- Lets 20 to 50 sccm of dry nitrogen into the bearing room of a turbomolecular pump.
- Customer's side: KF10 flange to ISO 2861.
- Pump side: a 25 mm round flat in the base, sunk about 1 mm into the surface. In it are an M14 x 1.5 thread, 23 mm deep, and round its mouth a recess 19 mm across and 1.5 mm deep for a 14 x 2 mm O-ring. An 8 mm passage leads on from the thread.
- Nearby: the foot of the base begins to spread 18 mm below the port axis; a rim overhangs 39 mm above it.
- Made 1,500 times a year.
- Air outside, vacuum inside. The joint must be helium tight, and the port can be unscrewed at overhaul.

The flow is tiny, so tightness and easy fitting matter more than bore. One central thread does the work of a ring of screws, and the whole port is turned and threaded from 304 bar.

A 24 mm collar lands metal to metal on the flat and closes the O-ring recess. The 2 mm ring is pressed into 1.5 mm, a squeeze of 25%, and further tightening cannot crush it. A plain 14 mm land, 1.5 mm long, carries the ring. Behind it a 12 mm neck gives the thread a clean end.

The collar is 5 mm thick, and about 1 mm of it sinks into the base. It is left round, because a spanner on flats would not fit: a common 22 mm open-ended spanner is about 46 mm across the head, so with the handle level it reaches 23 mm below the port axis, 5 mm past where the foot begins, and with the handle up it meets the rim. Instead, an 8 mm hexagon key turns the port from straight in front. Its socket is broached into the outer end of the bore, 8.1 mm across the flats and 8 mm deep from the floor of the KF recess; it leaves 2.3 mm of wall at its corners.

The 8 mm bore continues the passage in the base and leaves a 2 mm wall at the neck.

The model, in build123d:

```python
"""Purge port."""

from math import dist, radians, tan
from build123d import *


def section(*corners, edge=0.4, datum=0):
    """Half section (r, z), anticlockwise. Square outside corners are broken by edge, or by a corner's third number."""
    points = []
    for a, b, c in zip(corners[-1:] + corners[:-1], corners, corners[1:] + corners[:1]):
        ways = [((p[0] - b[0]) / dist(p[:2], b[:2]), (p[1] - b[1]) / dist(p[:2], b[:2])) for p in (a, c)]
        square = b[0] > 0 and ways[0][1] * ways[1][0] - ways[0][0] * ways[1][1] > 0.99
        size = b[2] if len(b) > 2 else edge * square
        points += [(round(b[0] + size * u, 3), round(b[1] + size * v - datum, 3)) for u, v in ways[:2 if size else 1]]
    return points


PURGE_L = 21
PURGE_SHANK = 20


def kf_end(outer, recess, tube, bore, z):
    """The clamp flange of ISO 2861, from its neck round to its bore."""
    return (tube, z - 3 - (outer - tube) * tan(radians(15))), (outer, z - 3), (outer, z, 0.2), (recess, z, 0.2), (recess, z - 2.5), (bore, z - 2.5, 0.2)


PURGE = section((4, -PURGE_SHANK, 0), (7, -PURGE_SHANK, 1), (7, -4.5, 0), (6, -4.5), (6, -1.5), (7, -1.5, 0), (7, 0), (12, 0), (12, 5, 0), (7, 5), *kf_end(15, 6.1, 7, 4, PURGE_L))  # KF10
PURGE_KEY, PURGE_KEY_L = 8.1, 8  # socket for an 8 mm hexagon key: across flats, and depth from the floor of the KF recess


def revolved(points, mode=Mode.ADD):
    with BuildSketch(Plane.XZ) as sketch:
        Polygon(*points, align=None)
    revolve(sketch.sketch, Axis.Z, mode=mode)


with BuildPart() as port:
    revolved(PURGE)
    with BuildSketch(Plane.XY.offset(PURGE_L)):
        RegularPolygon(PURGE_KEY / 2, 6, major_radius=False)
    extrude(amount=-2.5 - PURGE_KEY_L, mode=Mode.SUBTRACT)  # the recess is 2.5 deep

result = port.part
```
